- Closes the side of a drone's body where a removable wing plugs in; one each side, 120 a year.
- Measured y aft and z up from the front rotors' tilt axis. The rib's outer face lies at x 323 from the centreline; the wing's own rib starts at x 325.
- Body skins: inner faces at z 17.6 and -13.7 at y 140. A curved wall ahead needs the space up to y 121.
- Main spar tube, 20 mm, at y 140, z 3.6
- Tube for the wing's second pin, 10 mm, at y 204, z 1
- Electrical socket, 14 x 7, at y 165, z 2
- Wing's locking tongue, 10 x 7, slides through at y 185, z 3
- Wing lift of 52 N, centred 250 mm outboard, arrives through the spar, whose next rib is 55 mm inboard
- Inside the body, dry but not heated

Everything that crosses the joint passes through this one plate, so its holes set how well wing and body line up. A laser cuts them all in one pass from 3 mm birch plywood, which glues well to skins and tubes. If the next rib takes all the bending, the spar hole bears 52 x 305 / 55 = 290 N, or 290 / (20 x 3) = 4.8 MPa.

The rib follows the inside of both skins from y 123 to 240, 0.15 mm short of them for glue. The tubes get 0.15 mm for glue and the socket 0.3. The tongue's opening is 0.6 mm larger than the tongue, as that has to slide at every rigging.

The 20 mm tube fills most of the depth and leaves 3.7 mm of wood above it. Between neighbouring openings at least 7.5 mm remains. The plate is flat and has no handed features, so one drawing serves both sides.

CAD program (CadQuery, mm):

```python
"""End rib. y and z are measured from the tilt axis; x = 0 is the middle of the plate, 321.5 from the centreline."""

import math
import cadquery as cq

UP, DOWN = 1, -1
SKIN = 1.0
BOND = 0.15  # glue line
SEAM = 0.05  # half the glue line between an upper and a lower skin
EDGE = SKIN + 0.25  # half the thickness of a trailing edge
CORE = SKIN + BOND  # from the outer surface to what is bonded inside it
PLY = 3
ROOT_X, TIP_X = 324, 876  # joints to the body and to the winglet
ROOT_LEAD, ROOT_TRAIL = -33, 271
LEAD_SWEEP = 26.5
TRAIL_SWEEP = 13.3
ROOT_THICK, TIP_THICK = 40, 18
SHARE = {UP: 0.56, DOWN: 0.44}  # of the thickness, above and below the chord
THICKEST = 0.3  # of the chord
BODY = [
    (-462, 47, -24, -54, 75, 2.0, 34, 0.45),
    (-400, 55, -3, -63, 78, 1.5, 40, 0.65),
    (-340, 65, 13, -67, 84, 1.4, 44, 0.8),
    (-280, 80, 27, -69, 95, 1.4, 48, 0.9),
    (-220, 99, 38, -69, 110, 1.4, 52, 0.96),
    (-160, 127, 47, -67, 130, 1.5, 56, 1),
    (-120, 161, 52, -66, 145, 1.6, 58, 1),
    (-70, 207, 56, -64, 160, 1.8, 58, 1),
    (0, 268, 59, -60, 176, 2.1, 48, 1),
    (85, 335, 57, -54, 186, 2.7, 24, 1),
    (150, 350, 52, -48, 187, 3.5, 16, 1),
    (210, 350, 44, -41, 178, 4.8, 16, 1),
    (260, 350, 35, -34, 160, 6.2, 16, 1),
    (300, 350, 27, -29, 144, 7.0, 16, 1),
]
NOSE_Y = BODY[0][0]
DROOP, DROOP_FROM = 40, -40  # the parting line sinks toward the nose
END_RIB_X, END_RIB_Y = ROOT_X - 2.5, (123, 240)
MAIN_SPAR = (140, 3.6, 20)
PIN_TUBE = (204, 1, 10)
LATCH_Y = 185
LATCH_Z = 3
LATCH = (10, 7)
PLUG_Y, PLUG_Z, PLUG = 165, 2, (14, 7)


def tan(degrees):
    return math.tan(math.radians(degrees))


def steps(first, last, count):
    return [first + (last - first) * k / count for k in range(count + 1)]


def between(rows, at):
    """The row at a place between the given ones, on smooth curves through them."""

    def rate(k, i):
        near = [(rows[j + 1][0] - rows[j][0], rows[j + 1][i] - rows[j][i]) for j in (k - 1, k) if 0 <= j < len(rows) - 1]
        return sum(rise / run**2 for run, rise in near) / sum(1 / run for run, _ in near)

    k = min(max(sum(row[0] <= at for row in rows) - 1, 0), len(rows) - 2)
    run = rows[k + 1][0] - rows[k][0]
    t = (at - rows[k][0]) / run
    return [
        (1 + 2 * t) * (1 - t) ** 2 * rows[k][i] + t * t * (3 - 2 * t) * rows[k + 1][i] + t * (1 - t) * run * ((1 - t) * rate(k, i) - t * rate(k + 1, i))
        for i in range(1, len(rows[0]))
    ]


def lead(x):
    return ROOT_LEAD + (x - ROOT_X) * tan(LEAD_SWEEP)


def trail(x):
    return ROOT_TRAIL + (x - ROOT_X) * tan(TRAIL_SWEEP)


def thick(x):
    return ROOT_THICK + (TIP_THICK - ROOT_THICK) * (x - ROOT_X) / (TIP_X - ROOT_X)


def camber(u, height, edge=EDGE):
    """Height of a wing's surface over its chord, at u of the chord; it runs out flat at the trailing edge."""
    u = min(max(u, 0), 1)
    naca = 2.969 * math.sqrt(u) - 1.26 * u - 3.516 * u**2 + 2.843 * u**3 - 1.036 * u**4
    return height * naca * (1 - math.exp((u - 1) / 0.06)) + edge * u


def parting(y):
    return -DROOP * max((DROOP_FROM - y) / (DROOP_FROM - NOSE_Y), 0) ** 1.6


def body_row(y):
    return between(BODY, y)


def half_width(y, inset=0):
    return body_row(y)[0] - inset * math.hypot(1, body_row(y + 0.5)[0] - body_row(y - 0.5)[0])


def body_z(x, y, side, inset=0):
    """Height of the body's upper or lower surface: a hump on the wing's root, rounded off at the edge."""
    _, spine, belly, hump, full, edge_round, flank = body_row(y)
    crown, full = (spine - parting(y), full) if side == UP else (parting(y) - belly, full + 1.5)

    def plateau(x):
        wing = flank * camber(max((y - lead(x)) / (trail(x) - lead(x)), THICKEST), SHARE[side] * thick(max(x, 0.8 * ROOT_X)))
        return wing + (crown - wing) * max(1 - (math.hypot(x, 2) / hump) ** full, 0) ** 2

    x = abs(x)
    height = max(plateau(x) - inset * math.hypot(1, plateau(x + 0.5) - plateau(x - 0.5)), EDGE - SKIN)
    inward = min(max(half_width(y, inset) - x, 0) / edge_round, 1)
    return parting(y) + side * (SEAM + (height - SEAM) * math.sqrt(1 - (1 - inward) ** 3))


FACES = (-PLY / 2, PLY / 2)


def along(x, height=body_z, core=CORE):
    """The room between the skins along a rib at x."""
    return lambda y, side: side * min(side * height(x + d, y, side, core) for d in FACES)


def frame_outline(room, first, last):
    spots = steps(first, last, max(round((last - first) / 5), 32))
    lower = [(u, room(u, DOWN)) for u in spots]
    upper = [(u, room(u, UP)) for u in spots[::-1]]
    parameters = list(range(len(spots)))
    return (
        cq.Workplane("YZ")
        .spline(lower, parameters=parameters)
        .lineTo(*upper[0])
        .spline(upper, parameters=parameters)
        .close()
    )


SPAR_HOLES = [(y, z, d + BOND) for y, z, d in (MAIN_SPAR, PIN_TUBE)]


def joint_cutouts(play):
    return [(PLUG_Y, PLUG_Z, PLUG[0] + 0.3, PLUG[1] + 0.3), (LATCH_Y, LATCH_Z, LATCH[0] + play, LATCH[1] + play)]


room = along(END_RIB_X)
ends = END_RIB_Y
holes = SPAR_HOLES
cutouts = joint_cutouts(0.6)

plate = frame_outline(room, *ends)
for y, z, d in holes:
    plate = plate.pushPoints([(y, z)]).circle(d / 2)
for y, z, width, height in cutouts:
    plate = plate.pushPoints([(y, z)]).rect(width, height)

result = plate.extrude(PLY / 2, both=True)
```
